A breaker's main shaft, 30 in diameter, turns 22° in two flanged bushes and must be kept from sliding endwise; a collar inside each bush does this, which makes 1200 a year. From the bush's inner face, 46 across, a shim pack of nominally 1 and a running gap of 0.2 come first; a 5 mm cross hole through the shaft lies 6.2 in, and a loose insulating sleeve, 36 outside, ends 12 in and must be stopped from wandering. No drive torque passes through the collar. The shaft has to draw out lengthwise for service.

The collar must come off so that the shaft can be drawn out, so it is a separate ring held by a 5 mm spring pin and not a shoulder on the shaft. With no torque to carry, mild steel S235 will do; it is turned from bar, drilled across and blackened.

It is 10 wide. Between the shims and the sleeve there is 12 - 1.2 = 10.8, so the sleeve is shut in with 0.8 of play and never clamped. The pin's hole runs through the middle, with 2.5 of metal on each side.

The outside is 40. That leaves a ring 5 wide round the 30 bore, of which the 4 between the chamfers runs on the shims, covers the end of the 36 sleeve, and suits a standard pin 40 long. Rims and bore have 0.5 chamfers, so the collar slides onto the shaft and doesn't scrape the shims.

The model, in build123d:

```python
"""Main collar. Origin in its middle, on the pin's hole, 6.2 from the bush's inner face; the shaft lies along x."""

import math
from build123d import *

CUT = Mode.SUBTRACT
ZERO = (0, 0)
MAIN_D = 30
LEVER_T = 10


def outline(corners, mode=Mode.ADD):
    """A closed outline through corners (u, v) or (u, v, radius)."""
    turns = []
    for before, corner, after in zip([corners[-1], *corners], corners, [*corners[1:], corners[0]]):
        p, radius = Vector(corner[:2]), corner[2] if len(corner) > 2 else 0
        if radius:
            a, b = (Vector(before[:2]) - p).normalized(), (Vector(after[:2]) - p).normalized()
            half = math.acos(a.dot(b)) / 2
            turns.append((p + a * radius / math.tan(half), p + (a + b).normalized() * (radius / math.sin(half) - radius), p + b * radius / math.tan(half)))
        else:
            turns.append((p,))
    closed(turns, mode)


def closed(turns, mode):
    edges = []
    for turn, following in zip(turns, [*turns[1:], turns[0]]):
        if len(turn) == 3:
            edges.append(Edge.make_three_point_arc(*turn))
        if (turn[-1] - following[0]).length > 1e-6:
            edges.append(Edge.make_line(turn[-1], following[0]))
    face = Face(Wire(edges))
    add(face if face.normal_at().Z > 0 else -face, mode=mode)


def boss(axis, places, d, start, end, mode=Mode.ADD):
    """Cylinders along axis, from start to end, at places in the other two coordinates."""
    mid = (start + end) / 2
    with Locations(*[{"x": (mid, u, v), "y": (u, mid, v), "z": (u, v, mid)}[axis] for u, v in places]):
        Cylinder(d / 2, abs(end - start), rotation={"x": (0, 90, 0), "y": (90, 0, 0), "z": (0, 0, 0)}[axis], mode=mode)


def drill(axis, places, d, start=-800, end=800):
    boss(axis, places, d, start, end, CUT)


def turned(profile):
    """A piece turned about z from its half section (r, z)."""
    with BuildPart() as piece:
        with BuildSketch(Plane.XZ):
            outline(profile)
        revolve(axis=Axis.Z)
    return piece.part


def ring_profile(d, bore, start, end, lead=0.5):
    r, hole = d / 2, bore / 2
    return [(hole, start + lead), (hole + lead, start), (r - lead, start), (r, start + lead), (r, end - lead), (r - lead, end), (hole + lead, end), (hole, end - lead)]


with BuildPart() as collar:
    add(turned(ring_profile(40, MAIN_D, -LEVER_T / 2, LEVER_T / 2)), rotation=(0, 90, 0))
    drill("z", [ZERO], 5)

result = collar.part
```
